- The drum is the middle of a 203 mm roller wheel. It holds two side plates parallel and turns round a fixed bearing housing.
- Datum: the wheel's middle plane and axis.
- Side plates: inner faces at ±33.5 mm, 82 mm bore. Each has eight M5 clearance holes on a 98 mm circle, 18.5° either side of 0, 90, 180 and 270°. The screws reach 11 mm past the plate's inner face.
- Each plate is set in angle by two dowels of 4 × 16 mm on the same circle, at 0 and 180°, half their length in the drum. The roller ears of the two plates must line up.
- Inside: the fixed housing, 70 mm across.
- Outside: eight rollers whose surfaces come within 56.5 mm of the axis at the middle plane.
- Load: 820 N at the rim and 14.8 N·m of torque.
- 160 a year, indoors.

Everything here is concentric, with a large hole through it, so the drum is turned from 6061 tube. That wastes far less than solid bar.

The bore is 76 mm, 3 mm clear of the housing all round. The outside is 108 mm, which leaves 2.5 mm of metal outside the M5 threads on their 98 mm circle. In the middle 32 mm the outside curves in to a 103 mm waist, and the gap to the rollers grows from 2.5 to 5 mm. The drilled screw holes end just before the waist begins, so it costs them no wall.

A 4 mm spigot of 81.95 mm diameter at each end centres its side plate, and the shoulders at ±33.5 mm set the spacing. The threads are 13 mm deep for 11 mm of screw.

The dowel holes are reamed to 3.98 mm, tight, so the dowels stay in the drum when a plate comes off. They fix the angle between the plates, which screws in clearance holes cannot do.

The model, in FreeCAD:

```python
"""Drum."""

import math

import FreeCAD as App
import Part
from FreeCAD import Vector

PITCH = {2.5: 0.45, 3: 0.5, 4: 0.7, 5: 0.8, 6: 1}
LEAD = 0.5
WHEEL_W = 103
RIM_T = 18
RIM_Z = WHEEL_W / 2 - RIM_T
BOLT_PCD = 98
BOLT_SPREAD = 18.5
DOWEL_D = 4
DOWEL_HOLE = 9
DOWEL_TIGHT = DOWEL_D - 0.02
RIM_BORE, SPIGOT_L, SPIGOT_PLAY = 82, 4, 0.05
DRUM_D, DRUM_WAIST_D, DRUM_WAIST_L, DRUM_BORE, DRUM_THREAD = 108, 103, 32, 76, 13
SIDES = (-1, 1)


def circle_of(pcd, angles):
    return [(pcd / 2 * math.cos(math.radians(a)), pcd / 2 * math.sin(math.radians(a))) for a in angles]


BOLT_HOLES = circle_of(BOLT_PCD, [a + s * BOLT_SPREAD for a in range(0, 360, 90) for s in SIDES])
DOWEL_HOLES = circle_of(BOLT_PCD, (0, 180))


def revolved(wire):
    """A solid of revolution about z, from a closed wire in the XZ plane."""
    body = Part.Face(wire).revolve(Vector(0, 0, 0), Vector(0, 0, 1), 360)
    return Part.makeSolid(body.Shells[0])


def turned(points):
    """A solid of revolution about z, through (diameter, z) points."""
    corners = [Vector(d / 2, 0, z) for d, z in points]
    return revolved(Part.makePolygon(corners + corners[:1]))


def core_of(d):
    """Tap drill of a metric coarse thread."""
    return round(d - PITCH[d], 2)


def drilled_depth(d, thread):
    return round(thread + 3 * PITCH[d], 1)


def tapped(d, thread):
    """A blind tapped hole down from z = 0, with its run-out and drill point."""
    core, depth = core_of(d), drilled_depth(d, thread)
    return turned([(0, 0), (0, -depth - 0.3 * core), (core, -depth), (core, -thread), (d, -thread), (d, 0)])


def doweled(d, length, drill, depth):
    """A blind drilled hole down from z = 0, reamed to d over its length."""
    return turned([(0, 0), (0, -depth - 0.3 * drill), (drill, -depth), (drill, -length), (d, -length), (d, 0)])


DOWEL_DRILL, DOWEL_DEPTH = DOWEL_D - 0.2, DOWEL_HOLE + 2

spigot, end = RIM_BORE - SPIGOT_PLAY, RIM_Z + SPIGOT_L
half = [(DRUM_D, DRUM_WAIST_L / 2), (DRUM_D, RIM_Z), (spigot, RIM_Z), (spigot, end - LEAD), (spigot - 2 * LEAD, end), (DRUM_BORE, end)]
rim = [Vector(d / 2, 0, z) for d, z in half] + [Vector(d / 2, 0, -z) for d, z in half[::-1]]
waist = Part.Arc(rim[-1], Vector(DRUM_WAIST_D / 2, 0, 0), rim[0]).toShape()
drum = revolved(Part.Wire(Part.makePolygon(rim).Edges + [waist]))

bolt_hole = tapped(5, DRUM_THREAD)
dowel_hole = doweled(DOWEL_TIGHT, DOWEL_HOLE, DOWEL_DRILL, DOWEL_DEPTH)
holes = [bolt_hole.translated(Vector(x, y, RIM_Z)) for x, y in BOLT_HOLES]
holes += [dowel_hole.translated(Vector(x, y, RIM_Z)) for x, y in DOWEL_HOLES]
holes += [hole.rotated(Vector(0, 0, 0), Vector(1, 0, 0), 180) for hole in holes]

result = drum.cut(holes)
Part.show(result)
```
